- Holds a removable magnet on the outside of a sealed ABS box. The magnet is the on-off key of a data logger.
- The magnet is a coated N42 rod, 6 mm in diameter and 20 mm long, magnetised along its axis.
- Datum: the outer face of the box's side wall. A reed switch lies 10 mm inside it, parallel to the wall and lengthwise to the box. It closes at 2 mT along its axis.
- A band standing 1 mm proud of the wall begins 5.5 mm above the level of the reed.
- The wall may not be drilled.
- Wet fingers must push the magnet in and lift it out, many times, and it must stay put during a dive.
- Pool and sea water, 3 m deep.
- Yearly need: 16.

The magnet must lie alongside the reed and centred on it. Its axis sits 7.2 mm off the wall, 17 mm from the reed, where I estimate about 7 mT against the 2 mT needed. That margin lets me stand it off the wall and give the gripping arms some length.

The clip is ABS, cemented to the ABS box on a back plate 8.4 x 26.8 mm, narrow enough to stay under the band. The magnet rests on a 3 mm wide rib between two end lugs, with 0.4 mm of play in length.

Two arms, 1.2 mm thick, snap over it with a 0.3 mm catch each. They flex over about 7.3 mm, so the strain is 1.5 x 1.2 x 0.3 / 7.3² = 1%. They grip only one end of the rod, and a finger lifts the other.

It is printed solid, standing on its end, so the arms bend along the layers and not across them.

The model, in FreeCAD:

```python
"""Key clip. Cemented to the box at y = 0. Two arms snap over half of the magnet, which lies along z on a rib between two lugs; a finger lifts its free end"""

import math

import FreeCAD as App
import Part
from FreeCAD import Vector

PRINT_PLAY = 0.4
KEY_D, KEY_L = 6, 20
CLIP_BACK, CLIP_RIB, CLIP_ARM, CLIP_GRIP, CLIP_CATCH, CLIP_LUG = 1.2, 3, 1.2, 12, 0.3, 2
KEY_Y = CLIP_BACK + CLIP_RIB + KEY_D / 2

r, end, half = KEY_D / 2, KEY_L / 2 + PRINT_PLAY / 2, KEY_D / 2 + CLIP_ARM
mouth, seat, length = r - CLIP_CATCH, KEY_Y - r, 2 * (end + CLIP_LUG + CLIP_ARM)

# One arm, its inside round the magnet up to the catch
z = -length / 2
angle = math.acos(mouth / r)
catch = Vector(mouth, KEY_Y + r * math.sin(angle), z)
middle = Vector(r * math.cos(angle / 2), KEY_Y + r * math.sin(angle / 2), z)
side = Vector(r, KEY_Y, z)
outline = Part.makePolygon([
    side,
    Vector(r, 0, z),
    Vector(half, 0, z),
    Vector(half, KEY_Y + r, z),
    Vector(r + CLIP_CATCH, KEY_Y + r, z),
    Vector(mouth, KEY_Y + r - 1.2, z),
    catch,
])
profile = Part.Wire(outline.Edges + [Part.Arc(catch, middle, side).toShape()])
arm = Part.Face(profile).extrude(Vector(0, 0, CLIP_GRIP))
other_arm = arm.mirror(Vector(0, 0, 0), Vector(1, 0, 0))

back = Part.makeBox(2 * half, CLIP_BACK, length, Vector(-half, 0, -length / 2))

# Rib with a lug at each end
lug = [(seat, end), (seat + CLIP_LUG, end + CLIP_LUG), (seat + CLIP_LUG, length / 2), (0, length / 2)]
points = [Vector(-r / 2, y, z) for y, z in lug + [(y, -z) for y, z in reversed(lug)]]
rib = Part.Face(Part.makePolygon(points + points[:1])).extrude(Vector(r, 0, 0))

result = back.multiFuse([arm, other_arm, rib]).removeSplitter()
Part.show(result)
```
